Needed: 12,000 a year, one for each end of a motor's steel core. The part keeps the coil ends off the steel and the turns on their teeth.

Heights are from the core's end face.

- Core: 100 across, 27 teeth 4.2 wide, slot floors at radius 34.8, slot mouths 2.1 wide.
- Preformed papers line the slots, 0.05 off the walls, and stand 1.5 out of the core.
- The core's support reaches radius 33 beside this part.
- Nine pegs, 1.52 across and 0.25 high, stand on radius 36 at one end of the core, on every third tooth.
- Coil ends fill radius 35.6 to 46.9 and build 2.4 high, pulled tight in winding.
- Turning magnets lie at radius 50.5, and turning housing ribs 7 above the face.
- 24 V; winding at 121 C, briefly 130 C.

Glass-filled PA6 stays stiff under tight wire at 121 C and moulds thin. Everything here draws along the axis, so a plain two-part mould is enough.

The plate is 1.5 thick, level with the ends of the slot papers. Its cut-outs repeat the core's slots, so the papers pass through and set its angle. No separate key is needed.

The plate runs from radius 33.3, which clears the support by 0.3, to 49.5, which leaves 1 to the magnets. A continuous fence 1.2 thick stands on the inner ring, and a horn 7.6 wide stands at each tooth's tip. Both rise 3 above the plate, more than the 2.4 of coil, so turns can't slip off either way. The total of 4.5 leaves 2.5 to the turning ribs.

Nine shallow recesses, 1.9 across and 0.4 deep, clear the pegs. One moulding therefore serves both ends.

The part in build123d (millimetres):

```python
"""Slot insulator. Lies with z = 0 on the end of the stack; the slot papers pass through it and clock it."""

from build123d import *

TEETH = 27
STATOR_R = 50
TOOTH_W, TOOTH_ROOT, TOOTH_NECK, SHOE_X, SHOE_W, SLOT_CORNER = 4.2, 34.8, 47.6, 48.5, 9.2, 1
LOCKS = 9
LOCK_R = 36
LOCK_D = 1.5
LOCK_H = 0.25
LINER_PLATE = 1.5
LINER_MOUTH = 2.8
LINER_IN_R, LINER_OUT_R, FENCE_T, FENCE_H, HORN_X, HORN_W = 33.3, 49.5, 1.2, 3, 48.6, 7.6
UP = (Align.CENTER, Align.CENTER, Align.MIN)


def outline(corners, plane=Plane.XZ):
    """A closed sketch through (u, v) corners; a third number rounds that corner."""
    with BuildSketch(plane) as sketch:
        Polygon(*[c[:2] for c in corners], align=None)
        for u, v, radius in (c for c in corners if len(c) == 3):
            fillet(sketch.vertices().sort_by_distance((u, v, 0))[0], radius)
    return sketch.sketch


def slot_corners(inset=0.0):
    """Half of a winding slot that lies along +x, from its floor to the shoe; inset gives the liner's faces."""
    half = 180 / TEETH
    root, neck, shoe = (Vector(x, -y).rotate(Axis.Z, half) for x, y in ((TOOTH_ROOT, TOOTH_W / 2), (TOOTH_NECK, TOOTH_W / 2), (SHOE_X, SHOE_W / 2)))
    flank, roof = (neck - root).normalized(), (shoe - neck).normalized()
    inward = lambda way: Vector(way.Y, -way.X) * inset
    meet = lambda p, u, q, v: p + u * ((q - p).cross(v).Z / u.cross(v).Z)
    mouth = LINER_MOUTH / 2 if inset else shoe.Y
    corners = (meet(root + inward(flank), flank, root + Vector(inset, 0), Vector(0, 1)), meet(root + inward(flank), flank, neck + inward(roof), roof),
               meet(neck + inward(roof), roof, Vector(0, mouth), Vector(1, 0)))
    return [(c.X, c.Y) for c in corners]


def slot_outline(inset=0.0):
    """A whole slot with its mouth, as corners with their radii."""
    root, neck, shoe = slot_corners(inset)
    half = [(*root, SLOT_CORNER - inset), (*neck, SLOT_CORNER - inset), shoe, (STATOR_R + 1.5, shoe[1])]
    return [(x, -y, *r) for x, y, *r in half] + half[::-1]


with BuildPart() as insulator:
    with BuildSketch():
        Circle(LINER_OUT_R)
        Circle(LINER_IN_R, mode=Mode.SUBTRACT)
        with PolarLocations(0, TEETH, 180 / TEETH):
            add(outline(slot_outline(), Plane.XY), mode=Mode.SUBTRACT)
    extrude(amount=LINER_PLATE)
    with BuildSketch(Plane.XY.offset(LINER_PLATE)):  # fence and horns keep the turns on the teeth
        Circle(LINER_IN_R + FENCE_T)
        Circle(LINER_IN_R, mode=Mode.SUBTRACT)
        with PolarLocations(HORN_X, TEETH):
            Rectangle(FENCE_T, HORN_W)
    extrude(amount=FENCE_H)
    with PolarLocations(LOCK_R, LOCKS):  # room for the top sheet's pegs
        Cylinder(LOCK_D / 2 + 0.2, LOCK_H + 0.15, align=UP, mode=Mode.SUBTRACT)

result = insulator.part
```
